In a three-phase load center, the middle phase reaches its branch breakers through a busbar that lies behind a moulded floor. Heights count from the bar's seat, lengths from its middle stab.

- Carry 200 A from an M6 stud at 159 mm, where the contact face is 14 mm high and the stud is pressed into a 6 mm hole.
- Offer five stabs on the centre line at a pitch of 57.15 mm. Each is 6.35 mm wide where the breakers' jaws grip, with its face at 14 mm, and serves a jaw on the left and one on the right.
- The floor lies from 2.5 to 5 mm high, right on the bar. Each stab rises through a floor opening 20.8 mm across and 13.8 mm along. The feed to the stud has an opening 24 mm wide, from 144.2 to 170.5 mm.
- The tray under the bar is 71.2 mm wide inside and runs from -131.6 to 135.6 mm. From there a tongue 24.2 mm wide inside runs on to 170.6 mm, and a pillar in it, 14 mm across, carries the stud's pad at 11.5 mm.
- A jaw pushes or pulls with 100 N.
- 20,000 a year.

Separate stabs would mean five more joints in the current's path, so I make the whole bus from one piece of copper strip, 2.5 mm thick, stamped and tinned.

Each stab is two wings cut free from the strip and folded up, then inward, until their tips are 1 mm apart. They use the metal of their own windows. Beside the windows 26 mm of width remains, or 65 mm², which carries 200 A at 3.1 A/mm². The neck to the stud is 23 mm wide and carries 3.5 A/mm².

The wings are 13 mm wide at the foot and narrow to 6.35 mm only from 6.5 mm up, where the jaw needs it. With 100 N right at a wing's tip, the lever to the upright is 8.25 mm and the stress 825 / 6.6 = 125 MPa. The strip must therefore not be soft. All bends have an inside radius of 2 mm.

CAD program (build123d, mm):

```python
"""Bus B. Lies behind the moulded floor; each stab is two lanced wings, folded up and in until they nearly meet."""

from math import atan2, cos, degrees, radians, sin, tan
from build123d import *

DRAFT = 0.6
SIDES = (-1, 1)
PITCH, ROW_COUNT = 19.05, 15  # 3/4 inch plug-on branch breakers
ROWS = [(ROW_COUNT // 2 - i) * PITCH for i in range(ROW_COUNT)]
ROWS_B = ROWS[1::3]
INSULATOR_T, BUS_T, BUS_R, BUS_TOP = 2.5, 2.5, 2, 18
GROOVE_H = 1.5
B_SEAT = INSULATOR_T + GROOVE_H
STAB_W = 6.35
PAD_END = 170
B_HALF, B_ENDS, B_NECK, B_RISER_Y = 35, (-131, 135), 23, 147.25
B_STAB_HALF, B_WING_W, B_SLIT, B_WINDOW_X, B_RELIEF = 10, 13, 1, 27.5, 2.5
B_SHOULDER = 10.5  # from here up, where the jaw grips, the wings are STAB_W wide; like BUS_TOP it counts from the tray's back, B_SEAT behind the bar
STUD_Y = 159
STUD_D = 6


def turned(point, angle, about=(0, 0)):
    """A point given from a pivot, turned by an angle, and counted from the pivot's origin."""
    c, s = cos(radians(angle)), sin(radians(angle))
    return (about[0] + point[0] * c - point[1] * s, about[1] + point[0] * s + point[1] * c)


def heading(start, end):
    return degrees(atan2(end[1] - start[1], end[0] - start[0]))


UP = (Align.CENTER, Align.CENTER, Align.MIN)
CUT = Mode.SUBTRACT


def outline(points):
    """A face inside corner points, rounded where a point has a radius."""
    corners = [p[:2] for p in points]
    if sum(a[0] * b[1] - a[1] * b[0] for a, b in zip(corners, corners[1:] + corners[:1])) < 0:
        corners.reverse()
    with BuildSketch() as sketch:
        Polygon(*corners, align=None)
        for u, v, radius in (p for p in points if len(p) == 3):
            fillet(sketch.vertices().sort_by_distance((u, v, 0))[0], radius)
    return sketch.sketch


def rectangle(us, vs):
    return outline([(us[0], vs[0]), (us[1], vs[0]), (us[1], vs[1]), (us[0], vs[1])])


def bent(path, thickness, radius):
    """The section of a strip whose middle follows a path, bent to one inside radius."""
    ways = [heading(a, b) for a, b in zip(path, path[1:])]
    edges = {-1: [], 1: []}
    for point, before, after in zip(path, ways[:1] + ways, ways + ways[-1:]):
        bend = (after - before + 180) % 360 - 180
        for side, edge in edges.items():
            corner = turned((0, side * thickness / 2 / cos(radians(bend / 2))), before + bend / 2, point)
            edge.append((*corner, radius + thickness * (side * bend < 0)) if bend else corner)
    return outline(edges[-1] + edges[1][::-1])


def around(middle, width):
    return (middle - width / 2, middle + width / 2)


def prism(sketch, plane, ends, mode=Mode.ADD, taper=0):
    """Extrudes a sketch from one offset of a plane to another."""
    way = 1 if ends[1] > ends[0] else -1
    face = (plane.offset(ends[0]) * sketch).face()
    extrude(face if way > 0 else -face, abs(ends[1] - ends[0]), dir=plane.z_dir * way, taper=taper, mode=mode)


def bosses(places, d, zs, mode=Mode.ADD, draft=DRAFT):
    """Drafted round bosses, d across on their roots, the first of zs."""
    height = abs(zs[1] - zs[0])
    radii = (d / 2, d / 2 - height * tan(radians(draft)))
    with Locations(*[(x, y, min(zs)) for x, y in places]):
        if draft:
            Cone(*(radii if zs[1] > zs[0] else radii[::-1]), height, align=UP, mode=mode)
        else:
            Cylinder(d / 2, height, align=UP, mode=mode)


def holes(places, d, zs):
    bosses(places, d, zs, CUT, 0)


low, high = BUS_T / 2, BUS_TOP - B_SEAT - BUS_T / 2
root, riser = B_STAB_HALF - BUS_T - BUS_R, B_STAB_HALF - BUS_T / 2
with BuildPart() as wing:
    prism(bent([(0, low), (riser, low), (riser, high), (B_SLIT / 2, high)], BUS_T, BUS_R), Plane.XZ, around(0, STAB_W))
    prism(bent([(0, low), (riser, low), (riser, B_SHOULDER - B_SEAT)], BUS_T, BUS_R), Plane.XZ, around(0, B_WING_W))
with BuildPart() as bus:
    extrude(outline([(s * B_HALF, y, 3) for s in SIDES for y in B_ENDS[::s]]), BUS_T)
    for s in SIDES:
        for y in ROWS_B:
            prism(rectangle((s * root, s * B_WINDOW_X), around(y, B_WING_W + 2 * B_RELIEF)), Plane.XY, (0, BUS_T), CUT)
            add(Pos(0, y) * Rot(0, 0, 90 - 90 * s) * wing.part)
    neck = [(B_ENDS[1], low), (B_RISER_Y, low), (B_RISER_Y, high), (PAD_END, high)]
    prism(bent(neck, BUS_T, BUS_R), Plane.YZ, around(0, B_NECK))
    holes([(0, STUD_Y)], STUD_D, around(high, BUS_T))

result = bus.part
```
